Three sockets on a driver board stand out through windows in an aluminium cover. Water and dust that enter beside them must not spread over the board. Positions are x, y from the board's centre, in mm.

1. Power socket: 10.2 × 20.8 at (-31, 0).
2. Two bus sockets: 4.3 × 7 at (-28, 20) and (-28, -20).
3. The cover's windows are 0.8 larger than each socket on every side, with 1.5 corner radii.
4. The gap between board and cover is 2.1.
5. A screw head, 5 across, lies at (-42, 0); the board's edge is at radius 46.
6. The cover comes off for repairs and must take this part with it. Pressure on the board should stay low.
7. Outdoor use, next to warm electronics.
8. 500 a year.

A soft closed-cell silicone foam fills the gap without bending the board and stands the warmth. I take 3 mm sheet, which the 2.1 mm gap squeezes by 30%. Its adhesive side goes on the cover, so both come off together.

One piece with three windows is easier to place than three frames, and it also closes the paths between the sockets. The windows repeat those of the cover, so no foam hangs into the openings. The outline is a six-sided patch, 16.7 by 54 mm, with 2 mm corner radii. It leaves at least 2.3 mm of foam round every window and stops 0.3 mm short of the screw head. At 500 a year a laser cuts it straight from the sheet, and no punching die is needed.

The model, in build123d:

```python
"""Socket gasket."""

from build123d import *

POWER_AT = (-31, 0)
POWER_SIZE = (10.2, 20.8, 17)
BUS_AT, BUS_SIZE = [(-28, 20), (-28, -20)], (4.3, 7, 4.3)  # JST GH, 3 ways; the latches face the middle of the cover
SOCKET_PLAY, SOCKET_CORNER = 0.8, 1.5
GASKET_HALF, GASKET_THICK, GASKET_CORNER = [(-39.2, 15), (-33.5, 27), (-22.5, 27)], 3, 2  # closes the socket windows against the board, squeezed 30%
SOCKETS = [(POWER_AT, POWER_SIZE), *[(place, BUS_SIZE) for place in BUS_AT]]


def socket_windows():
    with BuildSketch() as windows:
        for place, (wide, high, _) in SOCKETS:
            with Locations(place):
                RectangleRounded(wide + 2 * SOCKET_PLAY, high + 2 * SOCKET_PLAY, SOCKET_CORNER)
    return windows.sketch


windows = socket_windows()
with BuildPart() as gasket:
    with BuildSketch() as outline:
        Polygon(*GASKET_HALF[::-1], *((x, -y) for x, y in GASKET_HALF), align=None)
        fillet(outline.vertices(), GASKET_CORNER)
        add(windows, mode=Mode.SUBTRACT)
    extrude(amount=GASKET_THICK)

result = gasket.part
```
